A sheet-metal hood is lowered over the front end of an extruder's barrel, and needs a rear end wall that keeps fingers from the heater inside and fastens the hood to the barrel. Heights are from the barrel's axis; the table is 80 mm below. The hood's inner faces are 76 mm from the centreline up to 69 mm height, and slope in to 54 mm at 91 mm height. The barrel is 100 mm across and reaches 130 °C. On top it has a flat, 49 mm up and 19.9 mm wide, which runs from 4 mm ahead of the hood's rear edge to 26 mm behind it, with an M6 thread 13 mm behind. Below the barrel, a plate 114 mm wide stands 3 mm behind the hood and closes what is left open there. Build 100 a year.

The hood comes down from above, so the wall needs a slot that is open at the bottom. It is 104 mm wide with a round top, which clears the barrel by 2 mm. The plate behind covers the slot's lower part with 5 mm of overlap on each side.

The fastening is made from the same sheet. A tongue 18 mm wide folds back above the slot and lies on the barrel's flat, with a 6.6 mm hole over the thread. One M6 screw from above then holds this end of the hood, and nobody has to reach inside. The tongue is narrower than the 19.9 mm flat, so it sits level. Reliefs of 3 mm beside it let the fold form without tearing.

The outline follows the hood's inner faces, so the wall fits inside and is welded round its edge. It is 2 mm DC01, laser cut, with an inner bend radius of 2 mm, and painted after welding.

CAD program (CadQuery, mm):

```python
"""Hood back. Its tongue is folded back and screwed to the barrel.

The solid stands on the table at z = 0, 80 below the barrel's axis; x = 0 is the hood's rear edge, and x points to the front.
"""

import cadquery as cq

SHEET = 2
MID = SHEET / 2
TOP_Z = 312
M6_HOLE = 6.6
AXIS_Z = TOP_Z + 80  # the barrel's axis, 80 above the table
BARREL_D = 100
HOOD_HALF = 78
HOOD_TOP = 485
HOOD_BEVEL = 22
HOOD_BACK = 19
HOOD_TAB = 20
PAD_Y = HOOD_BACK + 11
PAD_R = BARREL_D / 2 - 1
TONGUE_W = 18
PAD_BOLT_Y = PAD_Y + 2
HOOD_H = HOOD_TOP - TOP_Z
HOOD_LINE = [(MID - HOOD_HALF, 0), (MID - HOOD_HALF, HOOD_H - HOOD_BEVEL - MID), (MID - HOOD_HALF + HOOD_BEVEL, HOOD_H - MID)]
HOOD_LINE += [(-x, z) for x, z in reversed(HOOD_LINE)]
TONGUE_Z = AXIS_Z + PAD_R - TOP_Z

HOOD_INSIDE = [(x - MID * x / abs(x), z - MID * (z > 0)) for x, z in HOOD_LINE[::-1]]


def hood_wall(slot):
    """The hood's inside, less a slot that drops over the barrel."""
    opening = cq.Workplane("YZ").slot2D(2 * (AXIS_Z - TOP_Z) + slot, slot, 90).extrude(SHEET)
    return cq.Workplane("YZ").polyline(HOOD_INSIDE).close().extrude(SHEET).cut(opening)


relief = cq.Workplane("XY").box(
    4 * SHEET, TONGUE_W + 3 * SHEET, TONGUE_Z + 2 * SHEET, centered=(True, True, False)
)

tongue = (
    cq.Workplane("XZ")
    .moveTo(SHEET, TONGUE_Z + HOOD_TAB)
    .lineTo(SHEET, TONGUE_Z + 2 * SHEET)
    .tangentArcPoint((-SHEET, TONGUE_Z), relative=False)
    .lineTo(-HOOD_TAB - SHEET, TONGUE_Z)
    .lineTo(-HOOD_TAB - SHEET, TONGUE_Z + SHEET)
    .lineTo(-SHEET, TONGUE_Z + SHEET)
    .tangentArcPoint((0, TONGUE_Z + 2 * SHEET), relative=False)
    .lineTo(0, TONGUE_Z + HOOD_TAB)
    .close()
    .extrude(TONGUE_W / 2, both=True)
)

bolt_hole = (
    cq.Workplane("XY")
    .center(HOOD_BACK - PAD_BOLT_Y, 0)
    .circle(M6_HOLE / 2)
    .extrude(HOOD_H)
)

result = hood_wall(BARREL_D + 4).cut(relief).union(tongue).cut(bolt_hole)
```
